The encoder cable of a servo motor ends in a pull-off plug, and this is its shell, needed 30,000 times a year for oil mist, water jets and up to 100 °C. Measured from the centre of the 22 x 13 mm socket top that it sits on, the socket's nose is 9 x 9 mm and 5.6 mm high with a 1.4 mm wide half-round groove at x = -2.8 on its rear side, two M2 screws with 4 mm heads stand at (-8.4, -4.5) and (8.4, 4.5), a 1 mm thick gasket of 12.4 x 11.4 mm surrounds the nose, and a contact plate 0.8 mm thick must rest 5.7 mm up. The 6 mm cable leaves forward through a rubber grommet with a 45 degree nose and a nut threaded M10 x 1; another plug stands 16.8 mm ahead of the socket's front edge, 19 mm of height is free, and the moulding tools available cannot unscrew a threaded core.

The shell must hold water out at the socket and at the cable. Below, a recess of 12.6 x 11.6 mm and 0.8 mm depth squeezes the gasket by 20% before the base meets the socket. At the front, a 10 mm neck, 6 mm long, ends in a cone for the grommet.

The mouth fits the nose with 0.1 mm all round and has a rib for its groove. At 6.5 mm it steps in by 0.4 mm, and this ledge stops the contact plate. The room above it reaches 11.8 mm under a 1.4 mm roof, in a total height of 13.2 mm.

The base is 22 x 13 x 2 mm. Scallops of 2.2 mm radius in the block above it clear the screw heads. There are four screw holes, of which two are used.

It is injection-moulded with one slide for the neck, and the M10 x 1 thread is cut afterwards. That leaves 1.1 mm of wall under the thread, and 0.7 mm at the cone, which is why the material is PA6-GF30, a fairly tough filled plastic.

The model, in build123d:

```python
"""Signal hood."""

import math
from build123d import *

CLEAR = {1.6: 1.8, 2: 2.3, 2.5: 2.9}
DRAFT = 0.7  # degrees, for the mould
POWER = dict(x=-9.5, z=46, seat=1.8, wide=21, high=12.3, gland=6, wing=(10.4, 9.3))
SIGNAL = dict(x=2, z=75.8, seat=5.5, wide=22, high=13.2, gland=6.9, wing=(7.6, 7.4))
PLUG_DEEP, PLUG_BASE, PLUG_CORNER, PLUG_EDGE = 13, 2, 0.9, 0.5
WING_KNEE, WING_DEEP, SCALLOP_R = 5.8, 6.2, 2.2
WING_CORE_AT, WING_CORE, WING_CORE_H = 8.7, (1.4, 2.4), 6
PLUG_SCREW = (8.4, 4.5)
NECK_D, NECK_L, CABLE_BORE = 10, 6, 6.6
GROMMET_CONE = 0.4
HOOD_LEDGE, HOOD_WALL = 0.4, 1.4
GASKET_SUNK = 0.8
POWER["gasket"], SIGNAL["gasket"] = [(14.3, 11.6, 3.9), (12.1, 9.4, 2.8)], [(12.4, 11.4, 2.6), (10.5, 9.5, 1.65)]  # outside and inside: width, depth, radius
POWER["window"], SIGNAL["window"] = (9.6, 9.9, 1.6), (8.6, 8.6, 1.6)  # for the leads
PLUG_WALL, MATE_PLAY, KEY_RIB_D = 0.8, 0.1, 1.4
NOSE_H = 5.6
INSERT_Z = NOSE_H + MATE_PLAY
POWER_PITCH, OUTER_COLUMN, SIGNAL_PITCH = 3.3, 3.6, 2.1
ROW, MIDDLE_COLUMN = POWER_PITCH / 2, POWER_PITCH - OUTER_COLUMN
PARTITION_X, PHASES_X = (MIDDLE_COLUMN + OUTER_COLUMN) / 2, (MIDDLE_COLUMN - OUTER_COLUMN) / 2
POWER["contacts"] = {"U": (-OUTER_COLUMN, -ROW), "W": (MIDDLE_COLUMN, -ROW), "V": (MIDDLE_COLUMN, ROW),
                     "B+": (OUTER_COLUMN, -ROW), "B-": (OUTER_COLUMN, ROW), "PE": (-OUTER_COLUMN, ROW)}
SIGNAL["contacts"] = {"BAT-": (0, 0), **{name: (SIGNAL_PITCH * math.cos(k * math.pi / 3), SIGNAL_PITCH * math.sin(k * math.pi / 3))
                                         for k, name in enumerate(("D-", "D+", "0V", "5V", "BAT+", "FG"))}}
POWER["nose"], SIGNAL["nose"] = (11.9, 8, 2.35), (9, 9, 1.6)
POWER["key"], SIGNAL["key"] = PARTITION_X, -2.8  # along the nose's rear side
POWER["pockets"], SIGNAL["pockets"] = {PHASES_X: (6.4, 6.4, 1.5), OUTER_COLUMN: (3.1, 6.4, 1.5)}, {0: (7.4, 7.4, 3.4)}  # by their x
UP = (Align.CENTER, Align.CENTER, Align.MIN)
DOWN = (Align.CENTER, Align.CENTER, Align.MAX)


def rounded(sizes, grow=0.0):
    """A rectangle from (width, depth, corner radius), grown all round."""
    wide, deep, radius = sizes
    with BuildSketch() as outline:
        RectangleRounded(wide + 2 * grow, deep + 2 * grow, radius + grow)
    return outline.sketch


def drafted(plan, height, angle=DRAFT):
    """A plan raised from z = 0, with its walls leaning in for the mould."""
    with BuildPart() as prism:
        extrude(plan, amount=height, dir=(0, 0, 1))
        draft([f for f in prism.faces() if abs(f.normal_at().Z) < 0.5], Plane.XY, angle)
    return prism.part


def hood_plan(plug):
    """The hood seen from above: a block with two wings between four screw scallops."""
    x, y = PLUG_SCREW
    with BuildSketch() as plan:
        Rectangle(2 * plug["wing"][0], PLUG_DEEP - 0.1)
        with BuildSketch(mode=Mode.PRIVATE) as scallop:
            with Locations(PLUG_SCREW):
                Circle(SCALLOP_R)
            with Locations((x - SCALLOP_R, y), (x, WING_DEEP / 2)):
                Rectangle(PLUG_DEEP, PLUG_DEEP, align=(Align.MIN, Align.MIN))
            mirror(about=Plane.XZ)
            mirror(about=Plane.YZ)
        add(scallop.sketch, mode=Mode.SUBTRACT)
        fillet([v for v in plan.vertices() if abs(v.Y) > PLUG_DEEP / 2 - 0.1], PLUG_CORNER)
    return plan.sketch


def gland_plane(plug, out):
    """Square to the gland's axis, so far before the hood's front."""
    return Plane((0, -PLUG_DEEP / 2 - out, plug["gland"]), x_dir=(1, 0, 0), z_dir=(0, -1, 0))


def nose_outline(plug, grow=0.0):
    """A socket's nose, with the groove for its hood's key."""
    with BuildSketch() as outline:
        add(rounded(plug["nose"], grow))
        with Locations((plug["key"], plug["nose"][1] / 2)):
            Circle(KEY_RIB_D / 2 - grow, mode=Mode.SUBTRACT)
    return outline.sketch


def hood_room(plug):
    """Inside of a hood: the gasket's recess, the keyed mouth up to the insert's ledge, and the room for the wires."""
    with BuildPart() as room:
        extrude(rounded(plug["gasket"][0], MATE_PLAY), amount=GASKET_SUNK)
        add(drafted(nose_outline(plug, MATE_PLAY), INSERT_Z + PLUG_WALL))
        add(drafted(nose_outline(plug, MATE_PLAY - HOOD_LEDGE), plug["high"] - HOOD_WALL))
    return room.part


plug = SIGNAL

foot, top = plug["wing"]
high = plug["high"]
with BuildPart() as shell:
    add(drafted(hood_plan(plug), high))
    with BuildSketch(Plane.XZ):  # the wings lean in above their knee
        Polygon((0, 0), (foot + 1, 0), (foot + 1, WING_KNEE), (foot, WING_KNEE), (top, high), (0, high), align=None)
        mirror(about=Plane.YZ)
    extrude(amount=PLUG_DEEP, both=True, mode=Mode.INTERSECT)
    fillet(shell.faces().sort_by(Axis.Z)[-1].edges(), PLUG_EDGE)
    with BuildSketch():
        RectangleRounded(plug["wide"], PLUG_DEEP, PLUG_CORNER)
    extrude(amount=PLUG_BASE)
    with Locations(gland_plane(plug, NECK_L)):
        Cylinder(NECK_D / 2, NECK_L + 1, align=DOWN)
    with BuildSketch(gland_plane(plug, NECK_L)):
        Circle(CABLE_BORE / 2)
    extrude(amount=-NECK_L - PLUG_DEEP / 3, taper=DRAFT, mode=Mode.SUBTRACT)
    with Locations(gland_plane(plug, NECK_L)):  # seat of the grommet
        Cone(CABLE_BORE / 2 - GROMMET_CONE, CABLE_BORE / 2 + GROMMET_CONE, 2 * GROMMET_CONE, align=DOWN, mode=Mode.SUBTRACT)
    add(hood_room(plug), mode=Mode.SUBTRACT)
    if foot > PLUG_SCREW[0]:
        with BuildSketch(), GridLocations(2 * WING_CORE_AT, 0, 2, 1):  # cored wings
            RectangleRounded(*WING_CORE, 0.6)
        extrude(amount=WING_CORE_H, taper=1, mode=Mode.SUBTRACT)
    with GridLocations(2 * PLUG_SCREW[0], 2 * PLUG_SCREW[1], 2, 2):
        Cylinder(CLEAR[2] / 2, PLUG_BASE, align=UP, mode=Mode.SUBTRACT)

result = shell.part
```
